- Purpose: take one fork of a forklift, so that a 1,255 kg robot can be lifted by a pair of these.
- Datum: the centre of the robot's base, at floor level.
- Carried by two level steel bars, 70 wide, with their tops 55 mm up. They lie 218 mm to each side of the datum and reach from 198 to 494 mm out.
- The base's round foot reaches 277 mm out, and the part must stay clear of it.
- Forks: up to 160 × 60 mm. They lift against the inside.
- Load: half the robot, 6.2 kN, with knocks from the fork tips.
- Outdoor transport; handled by hand when taken off.
- 120 pieces a year.

A closed box guides the fork on all sides, and the trade sells it ready-made. I saw 620 mm from 200 × 100 × 8 rectangular hollow section in S235, which welds to the bars without preheating.

Inside it measures 184 × 84 mm, so a 160 × 60 fork has 24 mm to spare each way. Centred 388 mm out, the box spans 288 to 488 mm. That clears the foot by 11 mm and keeps the full width on the bars.

The length covers both bars, whose outer edges are 506 mm apart, and leaves 57 mm beyond each.

The fork lifts the roof. As a worst case I put 6.2 kN on a line along its middle, over a 192 mm span: 6,160 × 192 / 4 over a section modulus of 620 × 8² / 6 gives 45 MPa. The rest is margin for knocks. The sawn ends are deburred 0.3 mm for the hands.

CAD program (build123d, mm):

```python
"""Fork pocket. The origin is the middle of the box, 388 mm out from the centre of the robot's base and 105 mm above the floor; x runs along the fork, z up."""

from build123d import *

DEBURR = 0.3
POCKET = (200, 100, 8, 16)
POCKET_LONG = 620
POCKET_SEAM = (8, 0.2)  # the scarfed weld along the middle of each narrow side, as the section is sold: width, height

wide, high, wall, corner = POCKET
with BuildPart() as part:
    with BuildSketch(Plane.YZ):
        RectangleRounded(wide, high, corner)
        Rectangle(wide + 2 * POCKET_SEAM[1], POCKET_SEAM[0])
        RectangleRounded(wide - 2 * wall, high - 2 * wall, corner - wall, mode=Mode.SUBTRACT)
    extrude(amount=POCKET_LONG / 2, both=True)
    chamfer(part.faces().filter_by(Axis.X).edges(), DEBURR)

result = part.part
```
